Six studs on a vacuum valve's gate have to be pulled toward a counter ring, so that the gate lifts off its seat against 122 N of pressure and 20 N of weight; one spring part does this for 200,000 cycles at up to 150 °C, in vacuum. Heights count from the valve's middle plane, locked: the spring rests in the ring's recess, 198.3 mm across with its floor at 10.2 mm and the ring's face at 11.5 mm, and reaches through the ring's 184 mm bore to the studs, which stand on an 83 mm radius with M5 threads above shoulders at 5.1 mm. Unlocking brings studs and ring 2.6 mm closer together, and the pull must not vanish there. Yearly need: 600.

There is little height for a spring and six points to pull, so all six springs are tongues of one sheet. It is 1.2 mm thick and lies 0.1 mm below the ring's face.

Each tongue is 16 mm wide and 61.5 mm long from root to eye. It runs along a chord; a radial one from the rim would be only 99 − 83 = 16 mm long. Locked, the eyes are drawn 5.1 mm below the disc, 4.3 mm from their free place. At an estimated 68 N/mm in all, that is 292 N. Unlocked, 68 × (4.3 − 2.6) = 116 N remain. Where the seal leaves the seat the estimate is 160 N, against the 142 N needed.

Hard 301 is chosen for its strength: the estimates are 720 MPa at the roots and 920 MPa at the nuts' edges, which the life test must prove. The slits curl away from each root to keep cut edges out of the highest stress. They are 1.2 mm wide, no narrower than the sheet, so a laser cuts them cleanly.

The model, in CadQuery:

```python
"""Spring plate. Six tongues, pulled down to the studs, draw gate and counter ring together.

The solid's z counts from the disc's underside, which lies SPRING_Z above the valve's middle plane.
It is drawn locked; the plate is made with its eyes only 0.8 mm below the disc.
"""

from math import atan2, cos, radians, sin, tan
import cadquery as cq

SEAT_Z = 11.5
PACK_Z = 0.6  # middle of the ball guide, the plate between gate and counter ring
GUIDE_T = 8.6
SPRING_D, SPRING_T = 198, 1.2
SPRING_Z = SEAT_Z - SPRING_T - 0.1
STUD_R = 83
STUD_Z = PACK_Z + GUIDE_T / 2 + 0.2
TONGUE_X, TONGUE_TIP = STUD_R * cos(radians(30)), STUD_R * sin(radians(30))
TONGUE_W, TONGUE_ROOT, SLIT, SLIT_END = 16, -20, 1.2, 2.4
CROSS_SLIT_Y, CROSS_SLIT_L, ARC_SLITS = -29.5, 12, ((88, -8, 14), (95.5, 4, 56))
CURL_R, CURL = 3.5, 150  # the slits curl away from a tongue's root, which keeps its cut edges near 700 MPa
TONGUE_BENDS, TONGUE_R = (-17, 31), 10  # the sprung curve as two bends


def tongue_outline(tip):
    """One tongue in plan, from its root to the eye at y = tip."""
    return (
        cq.Workplane("XY", origin=(TONGUE_X, tip, -10))
        .moveTo(-TONGUE_W / 2, TONGUE_ROOT - tip)
        .lineTo(TONGUE_W / 2, TONGUE_ROOT - tip)
        .lineTo(TONGUE_W / 2, 0)
        .threePointArc((0, TONGUE_W / 2), (-TONGUE_W / 2, 0))
        .close()
        .moveTo(0, 0)
        .circle(2.6)
        .extrude(20)
    )


def polar(radius, angle):
    """The point at a radius and an angle in degrees."""
    return radius * cos(radians(angle)), radius * sin(radians(angle))


def arc_slit(radius, start, end):
    """A slit along an arc about the origin, square at its start and round at its end."""
    inner, outer, middle = radius - SLIT / 2, radius + SLIT / 2, (start + end) / 2
    x, y = polar(radius, end)
    dx, dy = polar(SLIT / 2, end + 90)
    return (
        cq.Workplane("XY")
        .moveTo(*polar(inner, start))
        .threePointArc(polar(inner, middle), polar(inner, end))
        .threePointArc((x + dx, y + dy), polar(outer, end))
        .threePointArc(polar(outer, middle), polar(outer, start))
        .close()
        .extrude(SPRING_T)
    )


def spring_disc():
    """The spring plate without its tongues."""
    curl = arc_slit(CURL_R, 180, 180 + CURL).translate(((TONGUE_W + SLIT) / 2 + CURL_R, 0, 0))
    cuts = (
        cq.Workplane("XY", origin=(TONGUE_X, (TONGUE_TIP + TONGUE_ROOT) / 2, 0))
        .rect(TONGUE_W + 2 * SLIT, TONGUE_TIP - TONGUE_ROOT)
        .extrude(SPRING_T)
        .union(cq.Workplane("XY", origin=(TONGUE_X, TONGUE_TIP, 0)).circle(TONGUE_W / 2 + 1.5).extrude(SPRING_T))
        .union(curl.translate((TONGUE_X, TONGUE_ROOT, 0)))
        .union(curl.mirror("YZ").translate((TONGUE_X, TONGUE_ROOT, 0)))
        .union(cq.Workplane("XY", origin=(TONGUE_X, CROSS_SLIT_Y, 0)).slot2D(CROSS_SLIT_L, SLIT).extrude(SPRING_T))
    )
    for radius, start, end in ARC_SLITS:
        ends = (
            cq.Workplane("XY")
            .pushPoints([polar(radius, start), polar(radius, end)])
            .circle(SLIT_END / 2)
            .extrude(SPRING_T)
        )
        cuts = cuts.union(arc_slit(radius, start, end)).union(ends)

    disc = cq.Workplane("XY").circle(SPRING_D / 2).extrude(SPRING_T)
    for i in range(6):
        disc = disc.cut(cuts.rotate((0, 0, 0), (0, 0, 1), 60 * i))
    return disc


def bend_edge(y, z):
    """Selects the edge across the tongue's strip at y, z."""
    return cq.selectors.NearestToPointSelector((STUD_R / 2, y, z))


drop = STUD_Z - SPRING_Z
bend_1, bend_2 = TONGUE_BENDS
# the strip's corners lie this far to either side of the bends in its middle line
shift = SPRING_T / 2 * tan(atan2(-drop, bend_2 - bend_1) / 2)
tongue = (
    cq.Workplane("YZ")
    .polyline(
        [
            (TONGUE_ROOT, 0),
            (bend_1 - shift, 0),
            (bend_2 - shift, drop),
            (STUD_R, drop),
            (STUD_R, drop + SPRING_T),
            (bend_2 + shift, drop + SPRING_T),
            (bend_1 + shift, SPRING_T),
            (TONGUE_ROOT, SPRING_T),
        ]
    )
    .close()
    .extrude(STUD_R)
    .edges(bend_edge(bend_1 - shift, 0) + bend_edge(bend_2 + shift, drop + SPRING_T))
    .fillet(TONGUE_R)
    .edges(bend_edge(bend_1 + shift, SPRING_T) + bend_edge(bend_2 - shift, drop))
    .fillet(TONGUE_R + SPRING_T)
    .intersect(tongue_outline(TONGUE_TIP))
)

plate = spring_disc()
for i in range(6):
    plate = plate.union(tongue.rotate((0, 0, 0), (0, 0, 1), 60 * i))

result = plate
```
